This is the upper link of a parallelogram in a lamp's balanced arm. It also carries the lamp's cable.

- Pivots: M4 screws, 318 mm apart, level and square to the bar.
- It swings between plates whose faces are 12 mm apart, with a 1 mm washer on each side.
- At the top of its travel the outer section's bar comes to rest on the lower link, whose axis is then 10 mm from this one's and whose upper face is 5 mm from it.
- At each end nothing may reach more than 12 mm from the pivot's axis.
- Cable: 4.5 mm across, hidden along the span. It enters and leaves at a slant through the same face, near the two ends, and must not chafe.
- Load: up to 600 N along the bar.
- Indoor use. Each lamp has two, so 40,000 a year.

The washers leave 10 mm between them and the lower link leaves 5 mm below the axis, so 10 mm square tube fits both, and its flat sides bear on the washers. It is S235 with a 0.8 mm wall, sawn to 328 mm, drilled and powder coated.

The cable cannot pass a pivot inside the tube. The M4 screw leaves only (8.4 - 4) / 2 = 2.2 mm on either side. So it goes in and out between the pivots, through a slot centred 21 mm from each. The slots are 16 mm long, so that the cable can slant, and 6.5 mm wide. Each takes an oval rubber grommet over its cut edge, a bought part for a 0.8 mm wall.

The grommets do not cover the tube's sawn ends, and the cable bends past these as the arm moves. Left open, their 0.8 mm edges can cut into the cable, which misses the need against chafing. So each end takes a nylon plug, a separate part that is asked of its own designer, with an 8.2 mm square shank that slides 9 mm into the tube's 8.4 mm bore, where the pivot's screw passes through and holds it. Its nose is 3.5 mm long, stands 0.8 mm proud of the slotted face and is rounded to 2.8 mm. It ends 5 + 3.5 = 8.5 mm beyond the pivot's axis, and its rounded corner reaches 9.2 mm from it, within the 12 mm allowed.

The weakest section is at a slot: 600 N over 23.4 mm² is 26 MPa, and about 14 MPa of bending comes on top because only one wall is cut. The screw bears on the two walls with 600 / (2 × 0.8 × 4) = 94 MPa, well under the steel's 235.

The model, in OpenSCAD:

```openscad
// Upper bar.

$fn = 96;

BAR = 10;
BAR_WALL = 0.8;
BAR_R = 1;
BAR_TAIL = 5;
SECTION = 318;
GROMMET_AT = 21;
GROMMET_SLOT = [16, 6.5];
PIVOT_HOLE = 4.3;

PIVOT_BORES = [for (x = [0, SECTION]) [-x, 0]];
CABLE_SLOTS = [-GROMMET_AT, GROMMET_AT - SECTION];

module rounded_square(size, r) {
    offset(r = r)
        square(size - 2 * r, center = true);
}

module slot2D(length, diameter) {
    hull()
        for (side = [-1, 1])
            translate([side * (length - diameter) / 2, 0])
                circle(d = diameter);
}

// A square tube along -x from its first pivot.
module bar(holes, tail) {
    length = SECTION + 2 * tail;
    difference() {
        translate([tail - length, 0, 0])
            rotate([90, 0, 90])
                linear_extrude(height = length)
                    difference() {
                        rounded_square(BAR, BAR_R);
                        rounded_square(BAR - 2 * BAR_WALL, BAR_R - BAR_WALL);
                    }
        for (p = holes)
            translate([p[0], 0, p[1]])
                rotate([90, 0, 0])
                    cylinder(h = 2 * BAR, d = PIVOT_HOLE, center = true);
    }
}

module slots() {
    for (x = CABLE_SLOTS)
        translate([x, 0, 0])
            linear_extrude(height = BAR)
                slot2D(GROMMET_SLOT[0], GROMMET_SLOT[1]);
}

difference() {
    bar(PIVOT_BORES, BAR_TAIL);
    slots();
}
```
